The first link of a wafer robot's arm is a box open below, and the part that closes it also carries the elbow. From the shoulder's axis, x towards the elbow: the box's rebate is 4 mm deep, with radii of 34.5 mm at x 0 and 23.5 at x 64; it has 3 mm dowels at x -31.5 and 84.5, and M3 threads at (-8.2, ±30.4), (42.7, ±24.5) and (80.8, ±11.8). A fixed 38 mm housing stands up through the part at x 0 and must not let belt dust out, with a shield 8 mm below the part; at x 64 a post with an 8 mm pilot and three M3 screws on a 17 mm circle must turn ±7.2° for setting, and a belt idler's M3 screw holds at (38, 6). The elbow bears about 4 N of outer arm and 1 N at 214 mm; links must match within 0.02 mm, 60 a year.

This lid sets the link's length, so dowels locate it and not its edge. The round hole is the one at x 84.5, beside the elbow post, and is reamed in one set-up with the post's 8 mm hole. The other dowel stands in a slot that points along the link, so the dowels' spacing may scatter. The edge keeps 0.15 mm of play in the rebate.

I mill it from 7075, 4 mm thick, which fills the rebate flush and gives the idler's screw 4 mm of thread. Nickel keeps it conductive, so charge can pass along the arm.

Round the fixed housing, a 39 mm bore leaves a gap of about 0.5 mm. A collar 7 mm long stretches that gap to 11 mm and holds dust back without rubbing; it stops 1 mm above the shield. Three short, straight slots let the post turn by the ±7.2° asked for.

The model, in OpenSCAD:

```openscad
// Inner lid. It carries the elbow post: two dowels locate it by a hole and a slot, and its edge has play in the rebate. The post turns in its slots to set the blade's heading.

$fn = 96;
eps = 0.01;

CLEARANCE_3 = 3.4;
JOINT_BEARING = [8, 16, 5];
DOWEL_D = 3;
LEAD_IN = 0.3;
SLIP = 0.04;
DOWEL_SLOT_L = 0.6;  // one dowel of each pair stands in a slot
DOWEL_SLOT_W = DOWEL_D + SLIP / 2;
SHOULDER_D = 38;
LINK = 64;  // between the joints of each link
LINK_FLOOR = 4;
LID_PLAY = 0.15;
INNER_R = [36, 25];
INNER_RIM = 1.5;
COLLAR_D = 46;
COLLAR_L = 7;
LID_SCREW_INSET = 4.5;
LID_DOWELS = [[LID_SCREW_INSET - INNER_R[0], 0], [LINK + INNER_R[1] - LID_SCREW_INSET, 0]];
SMALL_TEETH = 25;
HEADING_TRIM = 180 / SMALL_TEETH;
IDLER_SPOT = [38, 6];
POST_PCD = 17;

function polar(r, degrees, x = 0) = [x + r * cos(degrees), r * sin(degrees)];

function bolt_circle(pcd, count, start = 45, x = 0) =
    [for (k = [0 : count - 1]) polar(pcd / 2, start + 360 * k / count, x)];

function inner_lid_screws() =
    let (
        near = INNER_R[0] - LID_SCREW_INSET,
        far = INNER_R[1] - LID_SCREW_INSET,
        lean = acos((near - far) / LINK)
    )
    [for (side = [1, -1])
        each [
            polar(near, 105 * side),
            polar(0.4 * near + 0.6 * far, lean * side, 0.6 * LINK),
            polar(far, 35 * side, LINK)
        ]];

FAR_JOINT = [LINK, 0];
FAR_POST_SCREWS = bolt_circle(POST_PCD, 3, 180, LINK);

// Holes down from the top of the floor.
module holes(spots, d, depth) {
    for (spot = spots)
        translate([spot[0], spot[1], LINK_FLOOR - depth - eps])
            cylinder(d = d, h = depth + 2 * eps);
}

// It points at the other dowel of its pair: its flanks set the piece's angle, and the dowels' distance may scatter.
module dowel_slot(spot, depth) {
    translate([spot[0], spot[1], LINK_FLOOR]) {
        hull()
            for (side = [-1, 1])
                translate([side * DOWEL_SLOT_L / 2, 0, -depth - eps])
                    cylinder(d = DOWEL_SLOT_W, h = depth + 2 * eps);
        // lead-in at the mouth
        hull()
            for (side = [-1, 1])
                translate([side * DOWEL_SLOT_L / 2, 0, -LEAD_IN - eps])
                    cylinder(
                        r1 = DOWEL_SLOT_W / 2 - eps,
                        r2 = DOWEL_SLOT_W / 2 + LEAD_IN + eps,
                        h = LEAD_IN + 2 * eps
                    );
    }
}

// Slots through a plate, in which its screws turn about (x, 0) by trim degrees each way.
module trim_slots(spots, d, trim, thick, x = 0) {
    for (spot = spots) {
        travel = 2 * norm([spot[0] - x, spot[1]]) * trim * PI / 180;
        translate([spot[0], spot[1], -eps])
            rotate(atan2(spot[1], spot[0] - x) + 90)
                linear_extrude(thick + 2 * eps)
                    hull()
                        for (side = [-1, 1])
                            translate([side * travel / 2, 0])
                                circle(d = d);
    }
}

// Two circles, a link's length apart, and the tangents between them.
module link_outline(radii, inset = 0) {
    hull() {
        circle(r = radii[0] - inset);
        translate([LINK, 0])
            circle(r = radii[1] - inset);
    }
}

difference() {
    union() {
        linear_extrude(LINK_FLOOR)
            link_outline(INNER_R, INNER_RIM + LID_PLAY);
        // a gap seal round the shoulder housing
        translate([0, 0, -COLLAR_L])
            cylinder(d = COLLAR_D, h = COLLAR_L + eps);
    }
    holes([[0, 0]], SHOULDER_D + 1, LINK_FLOOR + COLLAR_L);
    holes([FAR_JOINT], JOINT_BEARING[0], LINK_FLOOR);
    holes(inner_lid_screws(), CLEARANCE_3, LINK_FLOOR);
    holes([LID_DOWELS[1]], DOWEL_D, LINK_FLOOR);
    dowel_slot(LID_DOWELS[0], LINK_FLOOR);
    holes([IDLER_SPOT], 3, LINK_FLOOR);
    trim_slots(FAR_POST_SCREWS, CLEARANCE_3, HEADING_TRIM, LINK_FLOOR, LINK);
}
```
